Two of these parts, one from each end, keep the windings of a 24 V fan motor off its 12 mm thick steel stator. From the axis and the stack's end face, the stator has 12 teeth, 9 mm wide, running from a 32 mm to a 62 mm radius, and three rivet heads 7 mm across on a 22 mm radius; each tooth is wound by needle with 150 turns of 0.63 mm enamelled wire between 36 and 59.5 mm, building up 3.4 mm, and a turning cover passes 9 mm from the end face. A blocked motor can run hot, so the part must not feed a flame, and 100,000 are needed a year.

The part must be thin, insulating, stiff under winding tension and slow to burn, which suits flame-retardant PA6 with 30% glass, injection moulded. All walls stand along the axis with slight draft, so a plain two-part mould makes it.

A 1.2 mm floor covers the end of every tooth under its coil, and cheeks of the same thickness line its sides. They stand 9.4 mm apart for the 9 mm tooth. They reach 5.8 mm down, so two parts leave 0.4 mm between them and both can seat on the steel.

Fences inside and outside each coil rise 4.3 mm above the floor, 0.9 mm more than the winding. The whole stands 5.5 mm above the stack, clear of the cover. The ring that joins the arms has a 52 mm bore, just outside the rivet heads.

CAD program (CadQuery, mm):

```python
"""Insulator. Lies on the stack at z = 0; its cheeks line the teeth, its fences keep the coils in."""

import cadquery as cq

TEETH = 12
LAMS = 24
LAM_T = 0.5
YOKE_R = 32
TOOTH_W = 9
STACK = LAMS * LAM_T
LINER_T = 1.2
FENCE_H = 4.3
COIL_IN = 36
COIL_OUT = 59.5
LINER_W = TOOTH_W + 0.4 + 2 * LINER_T

wide, reach = LINER_W, COIL_OUT + 1.5

ring = cq.Workplane("XY").circle(YOKE_R + 3.5).circle(YOKE_R - 6).extrude(LINER_T)

arm = (
    cq.Workplane("XY", origin=((YOKE_R + reach) / 2, 0, 0))
    .rect(reach - YOKE_R, wide)
    .extrude(LINER_T)
)
cheeks = (
    cq.Workplane("XY", origin=((YOKE_R + 1 + reach) / 2, 0, 0))
    .rarray(1, wide - LINER_T, 1, 2)
    .rect(reach - YOKE_R - 1, LINER_T)
    .extrude(STACK / 2 - 0.2, taper=0.6)
    .mirror("XY")
)
fences = (
    cq.Workplane("XY", origin=(0, 0, LINER_T))
    .pushPoints([(COIL_IN - 1.8, 0), (reach - 0.65, 0)])
    .rect(1.3, wide)
    .extrude(FENCE_H, taper=1)
)
tooth = arm.union(cheeks).union(fences)

teeth = (
    cq.Workplane("XY")
    .polarArray(0, 0, 360, TEETH)
    .eachpoint(lambda loc: tooth.val().moved(loc))
)
insulator = ring.union(teeth)

result = insulator
```
